An optical encoder needs its infrared lamp held upright on a metal deck, 8.5 mm from the axis of a turning shaft. The lamp is 3 mm across and 3.4 mm high, with two leads 1 mm apart that leave below it and run away from the shaft. Above the deck, a glass disc of 21 mm turns at 6.5 mm, and a 9 mm hub on the shaft starts at 1 mm; the deck has M2 threads 5.5 mm to each side of the lamp, for screws with 3.8 mm heads 2 mm high. There is no load to speak of, stray light must not reach the detector over the disc, and the yearly number is 1,000.

The lamp has to stand square and close to the disc. I mill the holder from black PC-ABS flat bar. A machined seat has no draft, so it guides the lamp over its whole height, and the material is opaque and insulates the leads.

A tower 5.8 mm high leaves 0.7 mm under the disc. The 3.1 mm seat starts 2.4 mm above the deck, so the lamp's top is level with the tower's.

A slot 2 mm wide and 2.6 mm high runs through under the seat. It breaks into the seat's floor, and lets the leads down and out without touching the metal.

The tower is 7 mm wide, which just clears the screw heads beside it. The base is 14.8 mm long and 2 mm thick, so those heads stay 2.5 mm below the disc. At 5.5 mm deep, the holder keeps 1.25 mm from the hub.

CAD program (CadQuery, mm):

```python
"""Lamp holder."""

import cadquery as cq

clear = {2: 2.2, 3: 3.4, 4: 4.5}  # ISO 273 clearance holes
lamp_seat_d = 3.1
lamp_floor = 2.4
lamp_way_w = 2
lamp_base, lamp_tower, lamp_spots = (14.8, 5.5, 2), (7, 5.8), [(-5.5, 0), (5.5, 0)]  # length, width, height; width, height
LOW = (True, True, False)

tower = cq.Workplane("XY").box(lamp_tower[0], lamp_base[1], lamp_tower[1], centered=LOW)
way = cq.Workplane("XY").box(lamp_way_w, lamp_base[1], lamp_floor + 0.2, centered=LOW)

result = (
    cq.Workplane("XY")
    .box(*lamp_base, centered=LOW)
    .union(tower)
    .faces(">Z")
    .workplane(origin=(0, 0, 0))
    .hole(lamp_seat_d, lamp_tower[1] - lamp_floor)
    .cut(way)
    .pushPoints(lamp_spots)
    .hole(clear[2])
)
```
